Hoses and cables reach a moving spindle in a hanging loop. Where the loop arrives, its end must be held, so that no fitting is tugged as the spindle travels 120 mm.

The holder goes on the spindle's motor cap, a flat disc of 180 mm diameter. Measure from its centre. Six M8 screws on a 165 mm circle, from 0° on, already hold the cap down. Sockets, a seal and a stay fill its middle out to a diameter of 140 mm. The bundle is gripped 230 mm in front of the centre by a standard clamp, 50 wide and 30 long, with two M6 screws 33 apart across the bundle; the clamp's axis is 18 mm above its foot. The motor's plug points forward 22.8 mm above the cap.

Allow 20 N at the clamp for weight and stiff hoses. Water drips on the cap and must run off at the back. We need 60 a year.

The cap's own six screws can hold this part as well, so it is a flat ring with an arm, laser cut from 304 and passivated. It adds no holes to the cap.

The ring is 185 mm outside and 145 mm inside, which frees everything in the middle. A gap of 24 mm at the back lets the water out; a closed ring would dam it round the seal.

The plate is 4.76 mm thick. With the clamp's 18 mm that puts the bundle's axis at 22.8 mm, level with the plug, so the motor cable runs straight in. It also gives the M6 screws nearly five threads.

The arm is about 106 mm wide at the cap's edge and tapers to 54 mm at the clamp, as the bending falls off. Across the two front screw holes, where 75 mm of width is left, the stress is 20 x 159 / 282 = 11 MPa. The arm's corners are rounded to 4 mm, as hoses move close by.

The model, in build123d:

```python
"""Loop bracket."""

import math
from build123d import *

BACK = 4.76
CLEAR = {3: 3.4, 4: 4.5, 5: 5.5, 6: 6.6, 8: 9, 10: 11, 12: 13.5, 16: 17.5}
TIE_PCD = 165
CLEAT_W = 50
CLEAT_L = 30
CLEAT_PITCH = 33
LOOP_Y = -230


def circle(pcd, count, start=0.0):
    """Points evenly spaced on a pitch circle."""
    return [polar(pcd / 2, start + 360 * k / count) for k in range(count)]


def polar(radius, angle):
    return (radius * math.cos(math.radians(angle)), radius * math.sin(math.radians(angle)))


def about(centres, points):
    return [(cu + u, cv + v) for cu, cv in centres for u, v in points]


TIE_SCREWS = circle(TIE_PCD, 6)
CLEAT_SCREWS = circle(CLEAT_PITCH, 2)
CUT = Mode.SUBTRACT
ORIGIN = ((0, 0),)


def block(x0, x1, y0, y1, z0, z1, mode=Mode.ADD):
    with Locations(((x0 + x1) / 2, (y0 + y1) / 2, (z0 + z1) / 2)):
        Box(abs(x1 - x0), abs(y1 - y0), abs(z1 - z0), mode=mode)


def boss(d, z0, z1, at=ORIGIN, plane=Plane.XY, mode=Mode.ADD):
    with BuildSketch(plane.offset(z0)) as outline:
        with Locations(*at):
            Circle(d / 2)
    extrude(outline.sketch, z1 - z0, dir=plane.z_dir, mode=mode)


def holes(d, z0, z1, at=ORIGIN, plane=Plane.XY):
    boss(d, z0, z1, at, plane, CUT)


def prism(points, z0, z1, plane=Plane.XY, mode=Mode.ADD):
    with BuildSketch(plane.offset(z0)) as outline:
        Polygon(*points, align=None)
    extrude(outline.sketch, z1 - z0, dir=plane.z_dir, mode=mode)


half = [(60, -60), (CLEAT_W / 2 + 2, LOOP_Y + 30), (CLEAT_W / 2 + 2, LOOP_Y - CLEAT_L / 2)]
with BuildPart() as bracket:  # its ring lies under all six of the motor's tie screws
    prism([(-x, y) for x, y in half] + half[::-1], 0, BACK)
    fillet(bracket.edges().filter_by(Axis.Z), 4)
    boss(TIE_PCD + 20, 0, BACK)
    holes(TIE_PCD - 20, 0, BACK)
    block(-12, 12, 0, TIE_PCD, 0, BACK, CUT)  # water runs off the cap here
    holes(CLEAR[8], 0, BACK, TIE_SCREWS)
    holes(6, 0, BACK, about([(0, LOOP_Y)], CLEAT_SCREWS))

result = bracket.part
```
